On a tape sealing machine, each hot sealing shoe hangs from an aluminium carrier that slides across the tape to set the seal line. Two pins guide each carrier. y runs outward from the carrier's outer face, at the nominal setting.

- The carrier is 10 mm thick, with two 6 mm bores 28 mm apart.
- An arm holds two bushes for each pin, bore 8 mm, at y 3.5 to 11.5 and 17.5 to 25.5. Its outer face lies at y 25.5.
- Travel is 0.5 mm inward and 3.5 mm outward. A 12 mm washer under an M4 x 8 screw, on the end of one pin of each pair, stops it inward.
- A brass-tipped screw locks that pin at y 14.5.
- The sealing blade pushes up with 63 N at most, at y -34.25.
- The carrier reaches about 90 °C; the arm may still be at 20 °C.
- 600 pins a year.

The pin must slide freely with a hot carrier on one end, and carry the blade's push on an overhang. It is a plain stepped part, turned from 303.

The guide is 7.90 mm across, 0.10 mm under the bush. A carrier 70 K warmer than the arm widens the pin pitch by 28 x 0.000023 x 70 = 0.045 mm. A pin as warm as the carrier also grows by 8 x 0.000017 x 70 = 0.010 mm across. That leaves 0.045 mm for error in the bores' pitch. A guide of 7.95 mm would take up the carrier's growth but not the pin's as well, and could bind by 0.005 mm even in perfect bores.

A 6.03 mm spigot is pressed into the carrier up to a shoulder. It is 9.5 mm long and stays 0.5 mm below the far face. If one pin took the whole load, the spigot would see 63 N x 34.25 mm / 21.5 mm³ = 100 MPa, which 303 bears.

The guide is 26 mm long: 25.5 mm to the arm's outer face plus the 0.5 mm of inward travel, after which the washer lands. Every pin has the M4 thread, so any pin fits either place. The guide has no flat, so the lock screw grips it at any setting.

The part in FreeCAD (millimetres):

```python
"""Guide pin."""

import FreeCAD as App
import Part
from FreeCAD import Vector

DOWN = Vector(0, 0, -1)
PITCH = {2.5: 0.45, 3: 0.5, 4: 0.7, 5: 0.8, 6: 1, 8: 1.25, 10: 1.5}
TAP_DRILL = {2.5: 2.05, 3: 2.5, 4: 3.3, 5: 4.2, 6: 5, 8: 6.8, 10: 8.5}
PRESS_GRIP = 0.03
GUIDE_PIN_D = 8
GUIDE_PIN_L = 26
GUIDE_PIN_PLAY, GUIDE_SPIGOT_D, GUIDE_SPIGOT_L = 0.1, 6, 9.5  # the play takes up the growth of carrier and pins with the heat


def tap(body, place, way, m, depth):
    """Blind thread; the core hole runs on 2.5 pitches and ends in the drill's point."""
    core, deep = TAP_DRILL[m], depth + 2.5 * PITCH[m]
    body = body.cut(Part.makeCylinder(m / 2, depth, place, way))
    body = body.cut(Part.makeCylinder(core / 2, deep, place, way))
    return body.cut(Part.makeCone(core / 2, 0, 0.3 * core, place + way * deep, way))


def turn(steps, edge=0.4):
    """A turned body about z from (diameter, from, to) steps; its two ends are chamfered by edge."""
    rim = [(d / 2, z) for d, a, b in steps for z in (a, b)]
    (r0, z0), (r1, z1) = rim[0], rim[-1]
    rim = [(r0 - edge, z0), (r0, z0 + edge), *rim[1:-1], (r1, z1 - edge), (r1 - edge, z1)]
    points = [Vector(r, 0, z) for r, z in rim + [(0, z1), (0, z0)]]
    profile = Part.Face(Part.makePolygon(points + points[:1]))
    return profile.revolve(Vector(0, 0, 0), Vector(0, 0, 1), 360)


def make_guide_pin():
    """Pressed into the carrier; a washer on the end of one pin of each pair stops the slide. z runs outward from the carrier's outer face."""
    pin = turn([(GUIDE_SPIGOT_D + PRESS_GRIP, -GUIDE_SPIGOT_L, 0), (GUIDE_PIN_D - GUIDE_PIN_PLAY, 0, GUIDE_PIN_L)])
    return tap(pin, Vector(0, 0, GUIDE_PIN_L), DOWN, 4, 8.5)


result = make_guide_pin()
Part.show(result)
```
